Position switches on an air slide need a rail to slide along and clamp in; they fit a T-slot 6.5 mm wide inside with a 4.5 mm mouth. The rail bolts to the sides of two end plates, 22 mm thick and 204 mm over their outer faces, by M3 x 10 cap screws (heads 5.5 mm across, 3 high) 177 mm apart. With the mounting face and the line of those screws as datum, a magnet block travels between the plates, standing 1.1 mm out past the face from 3.2 to 10.2 mm above the line, its magnet at 6.7 mm. The rail may reach 18 mm outwards and 14 mm above the line, carries only the switches and their leads, and is needed 1,200 times a year.

The slot is the same all along, so this is a 6063 extrusion, sawn to 201.5 mm and anodised. The section has two levels. A foot lies on the plates and ends 2.7 mm above the screw line, just below the magnet block. Above it the slot's back stands off 2.8 mm and clears the block by 1.7 mm.

The slot's middle is at 5.95 mm, within 0.8 mm of the magnet's height. The wall behind it is 1.3 mm, which keeps the switches close, and the lips are 1 mm.

Two notches, 7.5 mm wide, sink the screw heads below the 9 mm deep front. They leave 4.5 mm under the head, so 5.5 mm of screw reaches the plate. The notches stop 0.4 mm short of the slot's floor, so the wall behind the slot stays whole.

CAD program (FreeCAD, mm):

```python
"""Switch rail. y = 0 is the mounting face, with the front toward -y; z = 0 is the lower edge, 2.5 below the screw line."""

import math

import FreeCAD as App
import Part
from FreeCAD import Vector

LENGTH = 204  # over the end plates' outer faces
RAIL_SCREW_AT = 13.5
RAIL_L = LENGTH - 2.5
RAIL_W = 9
RAIL_H = 13
FOOT_H, RAIL_STANDOFF, RAIL_WALL, RAIL_LIP, RAIL_R = 5.2, 2.8, 1.3, 1, 0.4
SLOT_H, SLOT_OPENING = 6.5, 4.5
NOTCH_W, NOTCH_FLOOR = 7.5, 4.5
RAIL_HOLE_D = 3.2
RAIL_HOLE_Z = 2.5
RAIL_SCREW_X = LENGTH / 2 - RAIL_SCREW_AT


def rail_outline():
    """The extruded section as (y, z) corners: a foot, and a T-slot that stands off to clear the magnet holder."""
    back, front = -RAIL_STANDOFF - RAIL_WALL, -RAIL_W
    roof, lip = FOOT_H + SLOT_H, (SLOT_H - SLOT_OPENING) / 2
    return [(0, 0), (0, FOOT_H), (-RAIL_STANDOFF, FOOT_H), (-RAIL_STANDOFF, RAIL_H), (front, RAIL_H),
            (front, roof - lip), (front + RAIL_LIP, roof - lip), (front + RAIL_LIP, roof), (back, roof), (back, FOOT_H),
            (front + RAIL_LIP, FOOT_H), (front + RAIL_LIP, FOOT_H + lip), (front, FOOT_H + lip), (front, 0)]


def rail_section():
    corners = [Vector(-RAIL_L / 2, y, z) for y, z in rail_outline()]
    arcs = []
    for i, corner in enumerate(corners):
        # every corner is square, so the arc starts and ends RAIL_R from it
        to_last = (corners[i - 1] - corner).normalize() * RAIL_R
        to_next = (corners[(i + 1) % len(corners)] - corner).normalize() * RAIL_R
        middle = corner + (to_last + to_next) * (1 - math.sqrt(0.5))
        arcs.append((corner + to_last, middle, corner + to_next))
    edges = []
    for i, arc in enumerate(arcs):
        edges.append(Part.LineSegment(arcs[i - 1][2], arc[0]).toShape())
        edges.append(Part.Arc(*arc).toShape())
    return Part.Face(Part.Wire(edges))


rail = rail_section().extrude(Vector(RAIL_L, 0, 0))
for way in (-1, 1):
    x = way * RAIL_SCREW_X
    notch = Part.makeBox(NOTCH_W, RAIL_W, FOOT_H + SLOT_H / 2, Vector(x - NOTCH_W / 2, -NOTCH_FLOOR - RAIL_W, 0))
    hole = Part.makeCylinder(RAIL_HOLE_D / 2, 2 * RAIL_W, Vector(x, -NOTCH_FLOOR - RAIL_W, RAIL_HOLE_Z), Vector(0, 1, 0))
    rail = rail.cut(notch).cut(hole)

result = rail
Part.show(result)
```
